A centrifuge's front cover holds its control panel, lets two lid strikers down to the lock and feeds air to live circuit boards, which spills from above must not reach. In mm from the rotor's axis (x right, y back) and the bench (z), it meets a flat wall at y −282 with M4 screws from behind at (±260, 45), (±260, 190) and (±256, 320) in x and z. It takes a bezel 470 wide, 126 high and 12.5 deep, leaning back 12° with its lower edge near z 157, electronics behind that from x −121 to 86, a 3 mm light pipe at (110, 131), strikers of 42 × 5 mm at x ±140, y −302, level with a deck at z 310, and a 10 mm drain pipe at x 271.5, y −291, from a gutter that roofs the boards from x −190 to 277, y −320 to −282 and z 203 to 222; a panel adjoins at x 284.5, ethanol is used for wiping, and 3,000 are needed yearly.

So many seats in one skin call for injection moulding. PC-ABS V0 resists flame near the live boards, and lacquer covers it. The wall is 3 mm.

The bezel lies in a recess 16 mm deep and 472 mm wide, which leaves about 1 mm a side and sinks its rim 3.5 mm out of harm's way. Behind it, a 234 × 100 mm opening clears screen and socket.

The strikers pass through 47 × 10 mm slots, 2.5 mm clear all round. Each slot has a kerb up to z 313.5, so liquid on the ledge runs round it. A kerb can't stop what falls straight into a slot while the lid is up; the gutter below catches that before it reaches the boards. These slots need slides in the mould.

Ten air inlets are in the underside, where spills can't fall in. They are wedges open at the back edge, so they release as the mould opens forwards, and so does the drain pipe's notch. Six bosses take inserts for the screws from behind, which leaves the face plain. They are cored down to the skin to avoid sink marks.

The part in CadQuery (millimetres):

```python
"""Front cover."""

from math import cos, radians, sin, tan
import cadquery as cq

Y = cq.Vector(0, 1, 0)
XY, XZ, YZ = (cq.Plane.named(name) for name in ("XY", "XZ", "YZ"))
SIDES = (-1, 1)
FRONT = -282
DECK = 310
WALL, DRAFT = 3, 0.6
HALF = 283
SKIRT = 13
WAIST, TUCK_LOW, TUCK_HIGH = 165, 4, 2  # the left edge bows out at the waist
EAVE = 324
CHEEK = 341
SHOULDER = 25
NOSE_Y, NOSE_Z, LEAN, SWEEP = -370, 143, 12, 30
FACE = cq.Plane((0, NOSE_Y, NOSE_Z), (1, 0, 0), (0, -cos(radians(LEAN)), sin(radians(LEAN))))
RIM_HALF, RIM_R = 246, 42
RECESS_HALF, RECESS_Z, RECESS_R, RECESS = 236, 155, 32, 16
LAMP_X, LAMP_Z = 110, 131
LAMP_SEAT = cq.Vector(LAMP_X, NOSE_Y + 13, LAMP_Z)
FRONT_BOSSES = [(s * x, z) for s in SIDES for x, z in ((260, 45), (260, 190), (256, DECK + 10))]  # the top screws come out over the deck
LOCK_Y = FRONT - 20
HOOK_X = 140
STRIKER_W = 42
STRIKER_T = 5
GUTTER_Z = 203
DRAIN_AT = cq.Vector(271.5, FRONT - 9, GUTTER_Z)
KERB_TOP = DECK + 3.5


def outline(points):
    """A face through corners (x, y) or (x, y, radius)."""
    face = cq.Face.makeFromWires(cq.Wire.makePolygon([cq.Vector(p[0], p[1], 0) for p in points], close=True))
    for x, y, radius in (p for p in points if len(p) > 2):
        corner = min(face.Vertices(), key=lambda v: (v.Center() - cq.Vector(x, y, 0)).Length)
        face = face.fillet2D(radius, [corner])
    return face


def oblong(x0, y0, x1, y1, *radius):
    return outline([(x, y, *radius) for x, y in ((x0, y0), (x1, y0), (x1, y1), (x0, y1))])


def centred(w, h, *radius):
    return oblong(-w / 2, -h / 2, w / 2, h / 2, *radius)


def flipped(points):
    return [(-x, *rest) for x, *rest in points[::-1]]


def mirrored(points):
    return outline(points + flipped(points))


def pad(face, plane, start, end, taper=0):
    """Extrudes a face of the plane from start to end along its normal."""
    face = face.moved(cq.Location(plane) * cq.Location((0, 0, start)))
    return cq.Workplane(obj=cq.Solid.extrudeLinear(face, plane.zDir * (end - start), taper))


def drafted(face, plane, start, end, taper):
    """Lofts a face of the plane from start to end, narrowing by the taper."""
    near = face.outerWire()
    far = near.offset2D(-abs(end - start) * tan(radians(taper)), "intersection")[0]
    sections = [
        wire.moved(cq.Location(plane) * cq.Location((0, 0, height)))
        for wire, height in ((near, start), (far, end))
    ]
    return cq.Workplane(obj=cq.Solid.makeLoft(sections))


def rods(d, places, along, length, taper=0):
    """Round posts from the places; a taper narrows them."""
    end = d / 2 - length * tan(radians(taper))
    posts = [
        cq.Solid.makeCone(d / 2, end, length, p, along) if taper else cq.Solid.makeCylinder(d / 2, length, p, along)
        for p in places
    ]
    return cq.Workplane(obj=cq.Compound.makeCompound(posts))


def face_y(z, depth=0):
    """The y of the leaning front at height z, or of a plane that deep behind it."""
    return NOSE_Y + (z - NOSE_Z) * tan(radians(LEAN)) + depth / cos(radians(LEAN))


def shoulder(half, t):
    """The eave and the slope above it, seen from the front, t inside the skin."""
    eave = EAVE - t * tan(radians(45 - SHOULDER / 2))
    return [(half - t, eave, 7 - t), (half - t - 100, eave + 100 * tan(radians(SHOULDER)))]


def front_form(t):
    """The front cover as a solid, t inside its skin: a leaning rim, from which the skin sweeps back all round."""
    spread, low = 120 / tan(radians(SWEEP)), t * tan(radians(SWEEP / 2))
    recess = drafted(
        oblong(-RECESS_HALF - t, RECESS_Z - t, RECESS_HALF + t, 420, RECESS_R + t), XZ, -NOSE_Y + 2, -FRONT - 2, DRAFT
    ).intersect(
        pad(outline([(-400, 140), (face_y(140, RECESS + t), 140), (face_y(DECK - 1 - t, RECESS + t), DECK - 1 - t, 4 - t), (FRONT + 5, DECK - t), (FRONT + 5, 380), (-400, 380)]), YZ, -HALF, HALF)
    )
    left = [(HALF - TUCK_LOW - t, SKIRT + t, 4 - t), (HALF - t, WAIST, 2000), *shoulder(HALF - TUCK_HIGH, t)]
    skin = outline([(HALF - t, SKIRT + t, 4 - t), *shoulder(HALF, t)] + flipped(left))
    above = outline([(FRONT, CHEEK - t), (face_y(CHEEK, 5 + t / 2), CHEEK - 1 - t, 8 - t), (face_y(CHEEK, t / 2 - 25), CHEEK - 31 - t), (-400, 400), (FRONT, 400)])
    return (
        pad(oblong(low - RIM_HALF - spread, low - spread, RIM_HALF + spread - low, 300 + spread, RIM_R + spread - low), FACE, -120 - t, -t, 90 - SWEEP)
        .intersect(drafted(skin, XZ, -FRONT, 400, DRAFT))
        .cut(pad(above, YZ, -HALF, HALF))
        .cut(recess)
    )


def shelled(form, places, along):
    """A moulded shell with cored bosses for M4 inserts."""
    bosses = (
        rods(10, places, along, 90, -0.5)
        .intersect(form(WALL / 2))
        .cut(rods(5, places, along, 9))
        .cut(rods(5, [p + along * 9 for p in places], along, 80, 0.5))
    )
    return form(0).cut(form(WALL)).union(bosses)


def striker_slots(play):
    return [
        centred(STRIKER_W + 2 * play, STRIKER_T + 2 * play, play).moved(cq.Location((s * HOOK_X, LOCK_Y, 0)))
        for s in SIDES
    ]


cover = (
    shelled(front_form, [cq.Vector(x, FRONT, z) for x, z in FRONT_BOSSES], -Y)
    .cut(pad(oblong(-128, 164, 106, 264, 5), XZ, 315, -NOSE_Y))  # opening behind screen and socket
    .union(rods(6.4, [LAMP_SEAT], -Y, 7.4, -1))
    .cut(rods(3.1, [LAMP_SEAT], -Y, 12))
)
for kerb, slot in zip(striker_slots(4.7), striker_slots(2.5)):  # kerbs lead spills past the slots
    cover = cover.union(pad(kerb, XY, DECK - 2, KERB_TOP, 1))
    cover = cover.cut(drafted(slot, XY, DECK - 5, KERB_TOP, -1))
drain = mirrored([(5.4, -15, 5), (5.7, 0)]).moved(cq.Location((DRAIN_AT.x, FRONT, 0)))
cover = cover.cut(pad(drain, XY, SKIRT - 1, SKIRT + 5))  # for the drain pipe
for x in range(-180, 181, 40):  # air inlets in the underside
    inlet = outline([(x - 4, FRONT), (x - 2.3, FRONT - 30, 2), (x + 2.3, FRONT - 30, 2), (x + 4, FRONT)])
    cover = cover.cut(pad(inlet, XY, SKIRT - 1, SKIRT + 5))

result = cover
```
